Four upright tubes blow nitrogen sideways onto a hot load to cool it. Each tube needs its top end closed for good, so that all the gas leaves through the jets.

- The tube is stainless steel 304, 14 mm outside and 10 mm in the bore, cut square.
- The highest jet, a 1.5 mm hole, is centred 22.5 mm below the tube's end and must stay open.
- A sheet-metal table lies 10 mm above the tube's end.
- The gas is at 2 bar. The closure must stay tight and in place while a load at up to 1050 °C stands beside the tube.
- Operators reach between the tubes to set down and lift out loads, so no sharp edge may face them.
- The part must centre itself in the tube while it is being fixed.
- 200 are needed a year.

A stepped plug, turned from 304 stainless bar and TIG-welded to the tube, closes the end with no seal that the hot load could spoil. The gas pushes on it with only 0.2 MPa × 78.5 mm² = 16 N, so the shape follows from fitting and welding rather than from strength.

The spigot is 9.9 mm in diameter, 0.1 mm less than the bore. It drops in by hand and holds the plug central for the weld. It is 4 mm long with a 0.5 mm lead-in chamfer, and ends well above the highest jet.

The head is 14 mm across, like the tube, so the two edges meet flush and the weld runs round one visible seam. It is 3 mm thick, which leaves 7 mm under the table. A 1 mm chamfer on its top edge protects hands that reach past.

Both diameters and both chamfers are simple lathe cuts, with the spigot turned first.

The model, in build123d:

```python
"""Blow tube plug, drawn upside down: z = 0 is the tube's end, and z points down into the bore."""

from build123d import *

ARM_D = 10
BLOW_D = 14
BREAK = 0.5


def axis_of(place):
    return Plane(place).z_dir


HERE = [Location()]


def turned(profile, place=HERE[0], mode=Mode.ADD, arc=360):
    """A body of revolution about z, from (r, z) corners."""
    with BuildSketch(Plane(place * Plane.XZ.location)) as section:
        Polygon(*profile, align=None)
    revolve(section.sketch, Axis(place.position, axis_of(place)), arc, mode=mode)


with BuildPart() as p:
    turned([(0, -3), (BLOW_D / 2 - 1, -3), (BLOW_D / 2, -2), (BLOW_D / 2, 0), (ARM_D / 2 - 0.05, 0), (ARM_D / 2 - 0.05, 4 - BREAK), (ARM_D / 2 - 0.05 - BREAK, 4), (0, 4)])

result = p.part
```
